Forty times a year a laboratory cabinet needs its lower right side closed, with air let in to the electrics and the corners rounded to 25 mm like the covers above. From the cabinet's right face, front face and the ground, the cover meets the service door's opening 95 mm in, a rear panel that ends 39 mm in, a frame rail's underside at height 72 and another cover's flange at 809, both with M4 screws 50 mm in and 150, 590 and 1,030 back, on a welded frame that may stray by half a millimetre. It carries a snap-in mains inlet, cut-out 47.5 x 27.5, at 1,090 back and 130 up, and, level with it, a 22 mm network socket at 1,020 back, and on its inner face an M5 earth stud at 1,090 back and 250 up; a mains compartment begins at 1,050, the door stops against the cover when fully open, and surfaces are wiped with ethanol.

One sheet covers the side and both corners, so there is no seam on a rounded edge. It is 1.5 mm DC01 steel, laser cut, bent and powder coated. The 25 mm corners are too large for a normal bend and are rolled or bent in small steps.

- **Edges:** the sheet wraps 95 mm round the front, where a 20 mm return stiffens the edge that the door stops against. It wraps 38 mm round the rear and leaves a 1 mm seam.
- **Flanges:** 62 mm deep at top and bottom, to reach under the screws 50 mm in. They are 960 mm long and end before the round corners, which can't be folded across.
- **Screw holes:** 5.2 mm for M4, which gives 0.6 mm of adjustment each way.
- **Vents:** 89 slots of 26 x 8 mm give about 170 cm² of opening. They are too narrow for a finger and end 35 mm before the mains compartment.

The inlet lies inside that compartment and the network socket outside it.

The cover carries the mains inlet and can be touched, so it is earthed by the M5 stud. This is a bought part, which the program leaves out: it is welded to the inner face, 1,090 back and 250 up, before coating, and its thread and seat are masked.

The network socket's hole is 22.5 mm. A 22 mm hole would leave its M22 thread no play, and the coating, about 0.1 mm thick, would narrow it by another 0.2 mm. At 22.5 mm, about 0.3 mm of play is left after coating.

CAD program (FreeCAD, mm):

```python
"""Right skirt. The origin is on the ground at the cabinet's front left corner: x runs to the right face at W, y back and z up."""

import math

import FreeCAD as App
import Part
from FreeCAD import Vector

W, D = 2050, 1230
T = 1.5  # covers and doors, bent at an inside radius of one thickness
CORNER, CORNER_R = 95, 25  # the side covers wrap this far round the front
REAR_LAP = 38  # and this far round the back
LOOSE_M4 = 5.2  # lets a cover be set on the welded frame
Z_DECK, SKIN, PLATE = 900, 1.5, 8  # stainless skin on an aluminium plate
Z_PLATE = Z_DECK - SKIN - PLATE
TUBE = 40
BEAM = 80
INSET = 30
HALF = TUBE / 2
CASTOR_H, BOSS_H = 60, 12
Z_FRAME = CASTOR_H + BOSS_H
Z_BEAM = Z_PLATE - BEAM
Z_SKIRT, Z_BAND = Z_FRAME - T, Z_BEAM - T
DOOR_DEEP = 20
SLOT_L, SLOT_PITCH = 26, 43
INLET_AT, INLET_CUT, LAN_AT = (1090, 130), (47.5, 27.5), (1020, 130)
UP, DOWN, LEFT, RIGHT, FRONT, BACK = Vector(0, 0, 1), Vector(0, 0, -1), Vector(-1, 0, 0), Vector(1, 0, 0), Vector(0, -1, 0), Vector(0, 1, 0)
SIDE_YS = [150, 590, 1030]


def on_side(y, z, x=W):
    return App.Placement(Vector(x, y, z), App.Rotation(BACK, UP, RIGHT, "XYZ"))


def arc(x, y, r, start, end):
    angles = [math.radians(a) for a in (start, (start + end) / 2, end)]
    return Part.Arc(*[Vector(x + r * math.cos(a), y + r * math.sin(a), 0) for a in angles]).toShape()


def lines(*points):
    return Part.makePolygon([Vector(x, y, 0) for x, y in points])


def prism(outline, z0, z1):
    face = Part.Face(Part.Wire(outline))
    face.translate(Vector(0, 0, z0))
    return face.extrude(Vector(0, 0, z1 - z0))


def flange(cover, middle, length, wall, leg, depth, t=T):
    """Folds an edge square, with a relief at each end. wall and leg are the outward normals that meet at middle."""
    place = App.Placement(middle, App.Rotation(-wall, -leg, wall.cross(leg), "XYZ")).toMatrix()
    relief = Part.makeBox(t, 2 * t, length + 4 * t, Vector(0, 0, -length / 2 - 2 * t))
    section = [
        arc(2 * t, 2 * t, 2 * t, 180, 270),
        lines((2 * t, 0), (depth, 0), (depth, t), (2 * t, t)),
        arc(2 * t, 2 * t, t, 270, 180),
        lines((t, 2 * t), (0, 2 * t)),
    ]
    fold = prism(section, -length / 2, length / 2)
    return cover.cut(relief.transformed(place)).fuse(fold.transformed(place)).removeSplitter()


def vents(place, count, pitch, width):
    """Five staggered rows of slots, the middle one longest."""
    r = width / 2
    x = SLOT_L / 2 - r
    slot = prism([
        lines((-x, -r), (x, -r)),
        arc(x, 0, r, -90, 90),
        lines((x, r), (-x, r)),
        arc(-x, 0, r, 90, 270),
    ], -T, T)
    slots = []
    for row in range(-2, 3):
        n = count - abs(row)
        for i in range(n):
            at = Vector((i - (n - 1) / 2) * SLOT_PITCH, row * pitch, 0)
            slots.append(slot.translated(at).transformed(place.toMatrix()))
    return slots


def side_wall(z0, z1):
    """The left wall with its two round corners."""
    r = CORNER_R
    return prism([
        lines((CORNER, 0), (r, 0)),
        arc(r, r, r, 270, 180),
        lines((0, r), (0, D - r)),
        arc(r, D - r, r, 180, 90),
        lines((r, D), (REAR_LAP, D), (REAR_LAP, D - T), (r, D - T)),
        arc(r, D - r, r - T, 90, 180),
        lines((T, D - r), (T, r)),
        arc(r, r, r - T, 180, 270),
        lines((r, T), (CORNER, T), (CORNER, 0)),
    ], z0, z1)


def side_flange(cover, z, leg, depth):
    return flange(cover, Vector(0, SIDE_YS[1], z), SIDE_YS[2] - SIDE_YS[0] + 80, LEFT, leg, depth)


def make_left_skirt():
    cover = side_wall(Z_SKIRT, Z_BAND)
    cover = flange(cover, Vector(CORNER, 0, (Z_SKIRT + Z_BAND) / 2), Z_BAND - Z_SKIRT, FRONT, RIGHT, DOOR_DEEP)
    cover = side_flange(cover, Z_SKIRT, DOWN, 62)
    cover = side_flange(cover, Z_BAND, UP, 62)
    holes = [Part.makeCylinder(LOOSE_M4 / 2, 18, Vector(INSET + HALF, y, z)) for y in SIDE_YS for z in (Z_SKIRT, Z_BAND - T)]
    return cover.cut(holes)


cover = make_left_skirt().mirror(Vector(W / 2, 0, 0), RIGHT)
cover = cover.cut(vents(on_side(D / 2, 186), 19, 36, 8))

inlet = Part.makeBox(T, *INLET_CUT, Vector(W - T, INLET_AT[0] - INLET_CUT[0] / 2, INLET_AT[1] - INLET_CUT[1] / 2))
inlet = inlet.makeFillet(1, [e for e in inlet.Edges if abs(e.Length - T) < 1e-6])
lan = Part.makeCylinder(22.5 / 2, 18, Vector(W, *LAN_AT), LEFT)  # leaves the M22 thread play after coating

result = cover.cut([inlet, lan]).removeSplitter()
Part.show(result)
```
